This part hangs a 2 kg servo and gearhead from the base of a linkage machine and takes 10 N m of peak torque. Datum: the crank's axis, and the base's top as z = 0.

The 10 mm base has a 61 mm slot, open to the left and ending 30.5 mm right of the axis, through which the gearhead passes. Round it are M4 threads at (-25, ±41), (0, ±41), (25, ±41) and (43, ±12.5), and two 4 mm dowels at (-40, ±41) that stand 6 mm proud.

The gearhead comes from below: a 40 mm pilot, 3 mm high, and four M5 threads, 11 mm deep, on a 52 mm circle at 45 degrees. On top lies a flat cover, 8 mm thick, with a 40 mm spigot 3 mm long and M4 screws at (±24, ±24). The crank's hanging parts pass 32 mm above the base. One is needed.

One 40 mm bore, made to H7 right through, centres the gearhead from below and the cover from above, so the two share an axis without a second set-up mattering. The plate is milled from 6061, 102 mm square, which leaves 10 mm outside the long rows of screws.

Thickness is settled by the gearhead's screws. Their heads lie under the cover, so they are sunk 5.5 mm; 12 mm leaves 6.5 mm beneath them, and a 16 mm screw then enters the gearhead by 9.5 of its 11 mm. The base screws are sunk 3.5 mm. The cover's four holes are tapped M4 through.

For the dowels, the underside has a 4.02 mm hole and a slot 6 mm long that points at it, both 7 deep. The slot takes up any error in their spacing, and the pair still fixes the angle. Plate and cover together reach 20 mm, well under the crank's 32.

CAD program (OpenSCAD, mm):

```openscad
// Motor plate. Here z = 0 is the plate's upper face; the base's top lies at z = -12.

$fn = 96;
eps = 0.01;

LEAD = 0.5;  // lead-in chamfer
SMALL_LEAD = 0.3;
CLEAR_M4 = 4.5;
CLEAR_M5 = 5.5;
// counterbores for M4 pan heads and M5 cap heads
HEAD_BORE = 9;
PAN_SEAT = 3.5;
CAP_SEAT = 5.5;
DOWEL_FREE = 4.02;
DOWEL_HOLE = 7;
DOWEL_SLOT = 6;
MOTOR_PLATE_W = 102;
MOTOR_PLATE_T = 12;
PLATE_ROW = 41;
PLATE_ROW_PITCH = 25;
PLATE_SIDE = 43;
PLATE_SIDE_PITCH = 25;
PLATE_DOWEL_X = -40;
FLANGE_SCREW_PITCH = 48;
GEAR_PILOT = 40;
GEAR_PCD = 52;

function polar(radius, angle) = radius * [cos(angle), sin(angle)];

function heading(start, end) = atan2(end[1] - start[1], end[0] - start[0]);

function corners(pitch_x, pitch_y) =
    [for (i = [-1, 1], j = [-1, 1]) [i * pitch_x / 2, j * pitch_y / 2]];

function row(pitch, count) = [for (k = [0 : count - 1]) (k - (count - 1) / 2) * pitch];

PLATE_SCREWS = concat(
    [for (y = [-PLATE_ROW, PLATE_ROW], x = row(PLATE_ROW_PITCH, 3)) [x, y]],
    [for (y = row(PLATE_SIDE_PITCH, 2)) [PLATE_SIDE, y]]
);
PLATE_DOWELS = [[PLATE_DOWEL_X, -PLATE_ROW], [PLATE_DOWEL_X, PLATE_ROW]];
FLANGE_SCREWS = corners(FLANGE_SCREW_PITCH, FLANGE_SCREW_PITCH);
GEAR_SCREWS = [for (k = [0 : 3]) polar(GEAR_PCD / 2, 45 + 90 * k)];

module at(points) {
    for (p = points) translate(p) children();
}

// The chamfer at the mouth of a hole that goes down from z = 0.
module lead_in(diameter, lead = LEAD) {
    translate([0, 0, -lead - eps])
        cylinder(h = lead + 2 * eps, r1 = diameter / 2 - eps, r2 = diameter / 2 + lead + eps);
}

// A hole down from z = 0, with a lead-in at its mouth.
module bore(diameter, depth, lead = LEAD) {
    translate([0, 0, -depth]) cylinder(h = depth + eps, d = diameter);
    lead_in(diameter, lead);
}

// A thread at its major diameter.
module tapped(size, depth) {
    bore(size, depth, SMALL_LEAD);
}

// A clearance hole through the plate, with a seat for the screw's head.
module counterbored(clearance, head, seat) {
    translate([0, 0, -MOTOR_PLATE_T - eps]) cylinder(h = MOTOR_PLATE_T + 2 * eps, d = clearance);
    translate([0, 0, -seat]) cylinder(h = seat + eps, d = head);
}

// Turns a hole over so that it enters an underside at height z.
module below(z) {
    translate([0, 0, z]) rotate([180, 0, 0]) children();
}

module slot_overall(length, width) {
    hull()
        for (side = [-1, 1])
            translate([side * (length - width) / 2, 0]) circle(d = width);
}

// In an underside, a hole for the first dowel and, for the second, a slot that points at it.
module dowel_seats(points, z) {
    translate(points[0]) below(z) bore(DOWEL_FREE, DOWEL_HOLE, SMALL_LEAD);
    translate([points[1][0], points[1][1], z - eps])
        rotate(heading(points[0], points[1]))
            linear_extrude(DOWEL_HOLE + eps) slot_overall(DOWEL_SLOT, DOWEL_FREE);
}

module plate() {
    difference() {
        translate([-MOTOR_PLATE_W / 2, -MOTOR_PLATE_W / 2, -MOTOR_PLATE_T])
            cube([MOTOR_PLATE_W, MOTOR_PLATE_W, MOTOR_PLATE_T]);
        // centres the gearhead from below and the flange from above
        bore(GEAR_PILOT, MOTOR_PLATE_T + eps, $fn = 192);
        below(-MOTOR_PLATE_T) lead_in(GEAR_PILOT, $fn = 192);
        at(PLATE_SCREWS) counterbored(CLEAR_M4, HEAD_BORE, PAN_SEAT);
        at(GEAR_SCREWS) counterbored(CLEAR_M5, HEAD_BORE, CAP_SEAT);
        at(FLANGE_SCREWS) tapped(4, MOTOR_PLATE_T + eps);
        dowel_seats(PLATE_DOWELS, -MOTOR_PLATE_T);
    }
}

plate();
```
